Each end of a wound stator needs a piece that carries the wire round the teeth and keeps it off the iron. Take the stack's end face as datum. Twelve teeth, 10 mm wide, stand at 15° and every 30° on; their tips run from 35 to 36.5 mm from the axis, and the slots' floors lie at 49 mm. Slot liners stand out 3 mm. The winding covers 37.6 to 48.5 mm along each tooth and builds up 3.9 mm thick at the inner end and 6.8 mm at the outer. A flat circuit board, 104 mm across with a 66 mm bore, rests 12 mm above the face at one end. The rotor turns inside the 70 mm bore, and the housing leaves 106 mm outside. The winding may reach 140 °C. Needed: 40,000 a year.

A winding at 140 °C under wire tension rules out the cheap thermoplastics, so I mould it in phenolic, which doesn't creep there. The mould parts on the face that lies on the stack, and every wall is drafted away from it.

One ring joins twelve caps. Each cap is as wide as its tooth and 4 mm high, with 1 mm rounded edges for the wire; that puts the first turn above the 3 mm liners. On the inside a guard 1.5 mm thick stands 8.4 mm high. The winding reaches 4 + 3.9 = 7.9 mm there, so no turn can slip toward the rotor, and the guard's flat face doesn't enter the bore.

The outer ring is 1.8 mm thick and 12 mm high. The winding's outer end reaches 10.8 mm, so a board on the ring clears the copper by 1.2 mm.

The part in CadQuery (millimetres):

```python
"""Coil former. A ring with a cap and a guard for each tooth."""

import math
import cadquery as cq

DRAFT = math.tan(math.radians(1))
TEETH = 12
TOOTH_W, SLOT_FROM, SLOT_TO, SLOT_MOUTH, SLOT_R = 10, 36.5, 49, 3, 0.5
HALF_PITCH = 180 / TEETH
FORMER_BASE, FORMER_WALL, FORMER_H, GUARD_H, GUARD_FROM = 4, 1.8, 12, 8.4, 35
TAPER = math.degrees(math.atan(0.6 * DRAFT))


def tooth_edge(x, gap):
    """How far from a tooth's middle line, at x along it, a point lies that is gap short of the slot's middle."""
    return x * math.tan(math.radians(HALF_PITCH)) - gap / math.cos(math.radians(HALF_PITCH))


def twelve(flat, r):
    """A rounded polygon with a flat for each tooth."""
    return cq.Sketch().regularPolygon(flat / math.cos(math.radians(HALF_PITCH)), TEETH).vertices().fillet(r)


outside = cq.Workplane("XY").placeSketch(twelve(SLOT_TO + FORMER_WALL, 10)).extrude(FORMER_H, taper=TAPER)
inside = cq.Workplane("XY").placeSketch(twelve(SLOT_TO, SLOT_R)).extrude(FORMER_H, taper=-TAPER)
former = outside.cut(inside)

guard_w = 2 * tooth_edge(GUARD_FROM, SLOT_MOUTH / 2)
guard = (
    cq.Workplane("XY", origin=((SLOT_FROM + GUARD_FROM) / 2, 0, 0))
    .placeSketch(cq.Sketch().rect(SLOT_FROM - GUARD_FROM, guard_w).vertices().fillet(0.4))
    .extrude(GUARD_H, taper=TAPER)
)
cap = (
    cq.Workplane("YZ")
    .workplane(offset=SLOT_FROM - 0.5)
    .polyline([
        (TOOTH_W / 2, 0),
        (TOOTH_W / 2 - 0.03, FORMER_BASE),
        (0.03 - TOOTH_W / 2, FORMER_BASE),
        (-TOOTH_W / 2, 0),
    ])
    .close()
    .extrude(SLOT_TO - SLOT_FROM + 1)
    .edges("|X")
    .edges(">Z")
    .fillet(1)
)
tooth = guard.union(cap)

for k in range(TEETH):
    former = former.union(tooth.rotate((0, 0, 0), (0, 0, 1), HALF_PITCH * (2 * k + 1)))

result = former
```
